- Fixed axle for an idler gear between two equal gears in a robot's hand.
- Datum: the floor of the gear pocket, outward positive.
- Below it is a reamed 20 mm hole, 23 mm deep; at 20 mm above it lies a flat cover.
- The idler turns on a ball bearing 20 × 42 × 12 that must start at 3 mm, to bring its teeth level with the others. A loose ring fills the room from the bearing to the cover.
- Gear and bearing are slipped on last, by hand, with the pin already in place.
- The two gears, of 28 mm pitch radius, each pass up to 42 N m. Both push the idler the same way.
- Runs in grease. 1,200 a year.

Each mesh pushes with 42 / 0.028 = 1.5 kN, so the pin carries 3 kN at the bearing's middle, 9 mm above the floor. On 20 mm diameter that is 27 N m / 785 mm³ = 34 MPa. The bearing's bore sets the diameter and strength is ample. I take quenched and tempered 42CrMo4 bar, turned, with both fits ground.

- The root is 20.03 mm, a press fit, and 22 mm long, so it stops 1 mm above the bottom of the hole.
- A collar of 26 mm, 3 mm thick, lands on the floor when the pin is pressed home. It sets the bearing's height and touches only the inner ring.
- The journal is 19.98 mm, so the bearing slides on by hand. It ends 0.5 mm short of the cover, which shuts everything in without a screw or a circlip.
- Beside the collar, the root has a relief 2 mm wide and 0.3 mm deep. In a plain corner, grinding leaves a radius of some 0.3 mm, which would ride on the hole's edge and hold the collar up to 0.3 mm off the floor. The relief's own corner is turned with a radius of 0.2 mm at most, so it stays inside the hole. The hole then grips only from 2 mm below the floor, so the 19.4 mm that remain bear 3 kN × 11 mm = 33 N m. That is 33 N m / 717 mm³ = 46 MPa, still low.

The part in CadQuery (millimetres):

```python
"""Idler pin. It stands along z, outward up, and the floor of the gear pocket is at z = 192."""

import cadquery as cq

SLIP, TIGHT = 0.04, 0.03  # off a spigot, and on a shaft that is pressed

HEAD_FLOOR = -192
HEAD_COVER_Y = -212
TRANSFER_Y = -195

JOURNAL = 20  # bore of the 6004 bearing
EDGE = 0.5  # chamfer on each free edge

start, end = -HEAD_FLOOR - 22, -HEAD_COVER_Y - 0.5  # the cover shuts it in
pressed = (JOURNAL + TIGHT) / 2
relief = (JOURNAL + TIGHT - 0.6) / 2  # a relief, so that the collar lands on the floor
collar = 26 / 2
spigot = (JOURNAL - SLIP / 2) / 2

# Corners (radius, height)
profile = [
    (0, start),
    (pressed - EDGE, start),
    (pressed, start + EDGE),
    (pressed, -HEAD_FLOOR - 2),
    (relief, -HEAD_FLOOR - 2),
    (relief, -HEAD_FLOOR),
    (collar - EDGE, -HEAD_FLOOR),
    (collar, -HEAD_FLOOR + EDGE),
    (collar, -TRANSFER_Y - EDGE),
    (collar - EDGE, -TRANSFER_Y),
    (spigot, -TRANSFER_Y),
    (spigot, end - EDGE),
    (spigot - EDGE, end),
    (0, end),
]

result = cq.Workplane("XZ").polyline(profile).close().revolve(360, (0, 0, 0), (0, 1, 0))
```
